Each fork of our pallet truck hides a push rod that swings the load roller down. Please design the rod's end at the heel. It takes 27 kN of push, and we build 600 a year.

Measure from the axis of its pin, along the rod.
- **Pin:** 20 mm, in a greased, lined bush 23 mm outside and 40 mm long. A grease gun must reach it from the end away from the rod. The cranks beside it leave 47 mm.
- **Rod:** an M20 x 2.5 stud on the rod's axis, screwed in as far as 74 mm. Its hexagon starts at 120 mm. Setting the rod moves the stud 5 mm either way, and a 10 mm lock nut secures it.
- **Obstacle:** with the forks down, a 22 mm cross pin lies 20.9 mm along the rod and 26.2 mm above its axis.

Dirt from the floor reaches everything here.

The thread must lie in line with the pin, or the push would bend the stud. So the shank is straight, and the cross pin above is dodged by thinning it.

Next to the eye the neck is 18 mm high, which passes 6 mm under that pin; the full 32 mm would touch it. The neck still has 18 x 38.1 = 686 mm², so 27 kN puts 39 MPa on it. Further on the shank grows to 32 mm, to give the M20 thread its wall.

It ends at 100 mm, which leaves 20 mm for the lock nut and the setting travel. The thread is 33 mm deep, 7 mm more than the stud's normal reach.

I flame-cut it from 38.1 mm S355 plate. Then the end is faced and tapped, and the 23 mm bush seat reamed. A nose beyond the eye, out to 20 mm, takes an M6 grease nipple.

CAD program (CadQuery, mm):

```python
"""Heel eye. Its shank is straight, so that the adjuster is not bent. stock: left on its end for facing."""

import math
import cadquery as cq

T38 = 38.1
PITCH = {3: 0.5, 4: 0.7, 5: 0.8, 6: 1, 8: 1.25, 10: 1.5, 20: 2.5}
LEAD = 0.5  # chamfer at the mouths of reamed holes and seats


def polar(r, angle):
    return r * math.cos(math.radians(angle)), r * math.sin(math.radians(angle))


BUSH = 23
EYE_R = 16
EYE_NECK = 9
EYE_NOSE = 20
ADJUSTER = 20
COARSE_END = (26, 20, 4)
HEEL_EYE_L, HEEL_EYE_H, ADJUSTER_ROOM = 100, 32, 7


def drill(body, place, d, depth):
    """A hole in the body, from its place down its z."""
    return body.cut(cq.Workplane(place).circle(d / 2).extrude(-depth))


def tap(body, place, d, depth):
    """Blind threads, over a core hole that is three pitches deeper."""
    pitch = PITCH[d]
    body = drill(body, place, d, depth)
    return drill(body, place, round(d - pitch + 0.01, 1), depth + 3 * pitch)


EYE_GREASE = cq.Plane(origin=(-EYE_NOSE, 0, 0), xDir=(0, 1, 0), normal=(-1, 0, 0))
stock = 0

nose, end = 12, HEEL_EYE_L + stock

# straight flanks round the eye and its nose
nose_x = nose - EYE_NOSE
flank = 180 - math.degrees(math.acos((EYE_R - nose) / -nose_x))
eye_x, eye_z = polar(EYE_R, flank)
tip_x, tip_z = polar(nose, flank)
eye = (
    cq.Workplane("XZ")
    .moveTo(eye_x, -eye_z)
    .threePointArc((EYE_R, 0), (eye_x, eye_z))
    .lineTo(nose_x + tip_x, tip_z)
    .threePointArc((-EYE_NOSE, 0), (nose_x + tip_x, -tip_z))
    .close()
    .extrude(T38 / 2, both=True)
)

shank = (
    cq.Workplane("XZ")
    .polyline([
        (0, -EYE_NECK),
        (30, -EYE_NECK),
        (54, -HEEL_EYE_H / 2),
        (end, -HEEL_EYE_H / 2),
        (end, HEEL_EYE_H / 2),
        (54, HEEL_EYE_H / 2),
        (30, EYE_NECK),
        (0, EYE_NECK),
    ])
    .close()
    .extrude(T38 / 2, both=True)
    .edges("|Y")
    .edges(cq.selectors.BoxSelector((29, -T38, -HEEL_EYE_H), (55, T38, HEEL_EYE_H)))
    .fillet(20)
)

eye = (
    eye.union(shank)
    .cut(cq.Workplane("XZ").circle(BUSH / 2).extrude(T38, both=True))
    .edges("%CIRCLE")
    .edges(cq.selectors.RadiusNthSelector(0))
    .chamfer(LEAD)
)
eye = drill(eye, EYE_GREASE, 6, EYE_NOSE)
eye = tap(eye, cq.Plane(origin=(end, 0, 0), xDir=(0, 1, 0), normal=(1, 0, 0)), ADJUSTER, COARSE_END[0] + ADJUSTER_ROOM + stock)

result = eye
```
